This panel closes the cable box at the back of a robot's base and carries everything that plugs in. Datum is the centre of the box's opening, which is 172 × 118 mm. Around it are M4 threads at x = −92, 27 and 92, y = ±65. The flat face gives room for 205 × 150 mm.

It has to carry:
- two heavy-duty sockets, each with a body of 84 × 34 mm through the panel, a flange of 113 × 43 and four M4 screws at 103 × 32;
- an M12 sensor socket with an M16 × 1.5 thread;
- outside, a holder for three AA cells, with two M3 screws 64 mm apart, one above the other, and two leads in a 7.5 mm spout 20 mm below its middle;
- over the holder and centred on it, a lid, 71 × 76 mm over its ears, with two M3 screws 63 mm apart, side by side;
- inside, a 50 × 44 mm circuit board on four M3 spacers at 40 × 34;
- a protective earth connection.

Users pull plugs daily and change cells themselves, with 220 V behind the panel. Nobody can reach a nut behind it. 300 a year.

With no access from behind, whatever it carries has to find its thread in the panel itself. That sets the thickness: 4 mm of S235 gives an M4 screw a full diameter of thread, nearly six turns.

The blank is 196 × 142 mm, laser-cut with its two socket windows, 86 × 35 mm, and the screw clearance holes, then tapped and tumbled so that no edge cuts a hand.

The sockets sit one above the other on the left, 68 mm apart, which leaves 25 mm between their flanges. The cell holder takes the right side, with an 8 mm hole for its spout. The sensor socket is below it. Cells are changed under their own lid, so the panel stays shut over the 220 V wiring. The board's four M3 threads lie behind the upper right corner. The earth screw has its own M4 thread in the middle, on the inner face.

CAD program (CadQuery, mm):

```python
"""Connector panel."""

import cadquery as cq


def grid(xs, ys):
    return [(x, y) for y in ys for x in xs]


def spots(places, pattern):
    return [(x + u, y + v) for x, y in places for u, v in pattern]


CLEAR = {3: 3.4, 4: 4.5, 5: 5.5, 6: 6.6, 8: 9, 10: 11, 12: 13.5}
PANEL = (196, 142)
PANEL_THICK = 4
PANEL_THREADS = grid((-92, 27, 92), (-65, 65))
SOCKETS = grid((-31.5,), (-34, 34))
SOCKET_CUTOUT = (86, 35)
SOCKET_SCREWS = grid((-51.5, 51.5), (-16, 16))
BOARD_AT = (49, 34)
BOARD_SCREWS = grid((-20, 20), (-17, 17))
HOLDER_AT = (61, 8)
HOLDER_SCREWS = [(0, -32), (0, 32)]
SPOUT = 7.5
SPOUT_Y = -20
BATTERY_LID_SCREWS = [(-31.5, 0), (31.5, 0)]
PANEL_EARTH = [(0, 0)]
SOCKET_TAPS = spots(SOCKETS, SOCKET_SCREWS)
BOARD_TAPS = spots([BOARD_AT], BOARD_SCREWS)
HOLDER_TAPS = spots([HOLDER_AT], HOLDER_SCREWS)
BATTERY_LID_TAPS = spots([HOLDER_AT], BATTERY_LID_SCREWS)
SENSOR_TAP = spots([HOLDER_AT], [(0, -55)])

cutout = cq.Sketch().rect(*SOCKET_CUTOUT).vertices().fillet(2)
sockets = cq.Workplane("XY").pushPoints(SOCKETS).placeSketch(cutout).extrude(PANEL_THICK)

panel = (
    cq.Workplane("XY")
    .rect(*PANEL)
    .extrude(PANEL_THICK)
    .edges("|Z")
    .fillet(5)
    .cut(sockets)
    .faces(">Z")
    .workplane(origin=(0, 0, 0))
    .pushPoints(PANEL_THREADS)
    .hole(CLEAR[4])
    .pushPoints([(HOLDER_AT[0], HOLDER_AT[1] + SPOUT_Y)])
    .hole(SPOUT + 0.5)
    .pushPoints(SOCKET_TAPS + PANEL_EARTH)
    .hole(4)
    .pushPoints(BOARD_TAPS + HOLDER_TAPS + BATTERY_LID_TAPS)
    .hole(3)
    .pushPoints(SENSOR_TAP)
    .hole(16)
)

result = panel
```
